- Joins a stepper motor's shaft to the small sun gear of a planetary reducer, and runs in a bearing that centres both.
- Datum: the motor's mounting face; "ahead" is away from the motor.
- Motor: 14 mm shaft, 32 mm long, with a flat 6 mm from its axis; a spigot stands 1.6 mm out of the face.
- Sun gear: 7.03 mm shank, 7.3 mm long, pressed in from the front; the gear's teeth end 40 mm ahead.
- Bearing 6903 (17 x 30 x 7 mm), 32.5 to 39.5 mm ahead; inner ring 21 mm across. Its outer ring turns at another speed.
- Room: the hollow spindle round it has a 31 mm bore, from 3.5 to 31 mm ahead.
- Load: 3.5 Nm, reversing, up to 600 rpm. No slip and no play; the motor must come off for service.
- 500 a year.

A set screw could work loose as the torque reverses, so the hub clamps the motor's shaft all round. I turn it from 42CrMo4, 37 mm long, with the 14 mm and 7 mm bores cut in one chucking so that the sun runs true to the motor.

One slit along the hub and one across it free half of the last 16 mm, and two M3 screws draw that part shut. At 2 kN each they hold about 0.15 x 4,000 x 0.014 = 8.4 Nm against 3.5. The cross slit keeps the clamping away from the bearing's seat, which stays round.

The clamp is 28 mm across in the 31 mm bore. A flat sinks the screw heads, which still pass the bore by about half a millimetre.

The bearing's seat is ground to 17.01 mm. Behind it a step, 20 mm across and 1 mm long, backs the inner ring and holds the 28 mm body off the outer one. The hub ends 3 mm from the motor's face, clear of its spigot.

The part in CadQuery (millimetres):

```python
"""Sun hub. A slit along and a slit across free the end that two screws draw shut on the motor shaft.

z runs toward the motor, whose mounting face lies at z = BLOCK_L = 65: a place at z is 65 - z ahead of it.
"""

import cadquery as cq

CLEAR = {3: 3.4, 4: 4.5, 5: 5.5, 6: 6.6, 8: 9}
COUNTERBORE = {3: 6, 4: 8, 5: 10, 6: 11, 8: 14}
RING_FIT = 0.01
BLOCK_L = 65
MOTOR_SHAFT, MOTOR_SHAFT_L, MOTOR_FLAT = 14, 32, 6
INPUT_BEARING, INPUT_Z = (17, 30, 7, 21), 25.5  # sealed 6903: it centres the sun in the carrier and shuts the grease in
SUN_SHANK = 7
SUN_HUB_D, SUN_HUB_Z, SUN_END = 28, 25, 62
SLIT_W, SLIT_Z, SAW_D, SUN_SCREWS, SUN_SCREW_X, SUN_SCREW_SEAT = 1, 45, 50, (50, 58), 10, 5  # the hub's clamp on the motor shaft


def steps(z, *rows, bore=False, c=0.5, sharp=None):
    """Half outline (r, z) of a stepped shaft or bore from z on; rows are (diameter, end). Outer corners are chamfered by c, but for one diameter."""
    way, points = (-1 if bore else 1), []
    for k, (d, end) in enumerate(rows):
        before, after = (rows[j][0] if 0 <= j < len(rows) else d - 9 * way for j in (k - 1, k + 1))
        points += [(d / 2 - way * c, z), (d / 2, z + c)] if way * (d - before) > 2 * c and d != sharp else [(d / 2, z)]
        points += [(d / 2, end - c), (d / 2 - way * c, end)] if way * (d - after) > 2 * c and d != sharp else [(d / 2, end)]
        z = end
    return points


SUN_FLOOR, INPUT_END = BLOCK_L - MOTOR_SHAFT_L - 0.5, INPUT_Z + INPUT_BEARING[2]
SUN_HUB_OUTSIDE = steps(SUN_HUB_Z, (INPUT_BEARING[0] + RING_FIT, INPUT_END), (20, INPUT_END + 1), (SUN_HUB_D, SUN_END), c=0.3)
SUN_HUB_INSIDE = steps(SUN_HUB_Z, (SUN_SHANK, SUN_FLOOR), (MOTOR_SHAFT, SUN_END), bore=True, c=0.3, sharp=SUN_SHANK)
SAW_X = MOTOR_FLAT + SAW_D / 2

screw_seat = (
    cq.Workplane("XY")
    .box(SUN_HUB_D / 2, SUN_HUB_D, SUN_HUB_D, centered=False)
    .edges("|Y")
    .fillet(4.5)
    .translate((SUN_SCREW_X - COUNTERBORE[3] / 2, -SUN_SCREW_SEAT - SUN_HUB_D, SLIT_Z - 5))
)

slit_along = (
    cq.Workplane("XZ")
    .center(SAW_X, SUN_END)
    .slot2D(2 * (SUN_END - SUN_SCREWS[0]) + SAW_D, SAW_D, 90)
    .extrude(SLIT_W / 2, both=True)
)

slit_across = cq.Workplane("XY", origin=(0, 0, SLIT_Z)).box(SUN_HUB_D, SUN_HUB_D, SLIT_W, centered=(False, True, False))

hub = (
    cq.Workplane("XZ")
    .polyline(SUN_HUB_OUTSIDE + SUN_HUB_INSIDE[::-1])
    .close()
    .revolve(360, (0, 0, 0), (0, 1, 0))
    .cut(slit_along)
    .cut(slit_across)
    .cut(screw_seat)
    .copyWorkplane(cq.Workplane("XZ", origin=(0, -SUN_SCREW_SEAT, 0)))
    .pushPoints([(SUN_SCREW_X, z) for z in SUN_SCREWS])
    .cboreHole(3, CLEAR[3], SUN_SCREW_SEAT)
)

result = hub
```
